- One of two toothed discs that together drive a robot's link track, 17 links a turn.
- Track: hinge pins 9.1 mm apart, in knuckles 3.6 mm thick. Each link has an opening 3.2 mm wide for this disc. Between the opening's edge and the next knuckle there is 5.1 mm.
- Hub: 10 mm round with two flats, 7.92 mm across; it must turn the disc with hardly any play.
- Three pillars with M3 threads, on a 27 mm circle, join it to the other disc, whose teeth must stand in line.
- Pull of the track at stall: 38 N.
- Runs dry against plastic links.
- 6,000 pieces a year.

Seventeen links of 9.1 mm put the pins on a radius of 24.8 mm. The root circle is 22.4 mm in radius, about a quarter of a millimetre clear of the links. The teeth are 4.4 mm wide at the root, to fit the 5.1 mm gap, and taper to 2 mm at 27 mm radius, so they enter and leave freely.

The disc is 2 mm aluminium, which leaves 0.6 mm each side in the opening. If one tooth takes all 38 N, its root sees 38 × 2.4 / (2 × 4.4² / 6) = 14 MPa.

Laser cutting gives the outline, and the two flats of the centre hole are broached to 8 mm. The finish is anodising: powder coat would take 0.12 mm off a fit that has only 0.08 mm.

The flats allow two positions and the pillars three, but only one suits both, and there the teeth are in line. A 2 mm hole marks it. Three windows save weight.

CAD program (CadQuery, mm):

```python
"""Inner sprocket disc."""

from math import sqrt
import cadquery as cq

SHEET = 2
M3_HOLE = 3.4
TEETH = 17
TIP_R, ROOT_R = 27, 22.4
TOOTH_ROOT_W, TOOTH_TIP_W, TOOTH_R = 4.4, 2, 0.6
DISC_WINDOW_R, DISC_WEB, DISC_WINDOW_CORNER = 19, 10, 1.5
PILLAR_R = 13.5
INDEX_R, INDEX_D = 19, 2
DISC_PLAY = 0.2
HUB_D = 10
HUB_AF = 8
SPIGOT_D = 7
SPIGOT_AF = 5.6
DISC_HOLES = {"inner": (HUB_D + DISC_PLAY, HUB_AF), "outer": (SPIGOT_D + DISC_PLAY, SPIGOT_AF)}  # diameter, across the flats


def sprocket_disc(hole_d, hole_af):
    """A sprocket disc. On the hub's flats, the pillar holes of the two discs meet only with their teeth and index holes in line."""
    window = (
        cq.Workplane("XY")
        .circle(DISC_WINDOW_R)
        .extrude(SHEET)
        .intersect(
            cq.Workplane("XY")
            .center(-DISC_WEB - TIP_R / 2, 0)
            .rect(TIP_R, 2 * TIP_R)
            .extrude(SHEET)
        )
        .edges("|Z")
        .fillet(DISC_WINDOW_CORNER)
    )
    foot = sqrt(ROOT_R**2 - (TOOTH_ROOT_W / 2) ** 2)
    tooth = (
        cq.Workplane("XY")
        .polyline([
            (foot, -TOOTH_ROOT_W / 2),
            (TIP_R, -TOOTH_TIP_W / 2),
            (TIP_R, TOOTH_TIP_W / 2),
            (foot, TOOTH_ROOT_W / 2),
        ])
        .close()
        .extrude(SHEET)
        .edges("|Z and >X")
        .fillet(TOOTH_R)
    )
    bore = (
        cq.Workplane("XY")
        .circle(hole_d / 2)
        .extrude(SHEET)
        .intersect(cq.Workplane("XY").rect(hole_af, 2 * hole_d).extrude(SHEET))
    )

    body = cq.Workplane("XY").circle(ROOT_R).extrude(SHEET)
    for i in range(TEETH):
        body = body.union(tooth.rotate((0, 0, 0), (0, 0, 1), i * 360 / TEETH))
    for angle in (0, 120, 240):
        body = body.cut(window.rotate((0, 0, 0), (0, 0, 1), angle))
    pins = (
        cq.Workplane("XY")
        .polarArray(PILLAR_R, 0, 360, 3)
        .circle(M3_HOLE / 2)
        .extrude(SHEET)
    )
    index = cq.Workplane("XY").center(INDEX_R, 0).circle(INDEX_D / 2).extrude(SHEET)
    return body.cut(pins).cut(index).cut(bore)


result = sprocket_disc(*DISC_HOLES["inner"])
```
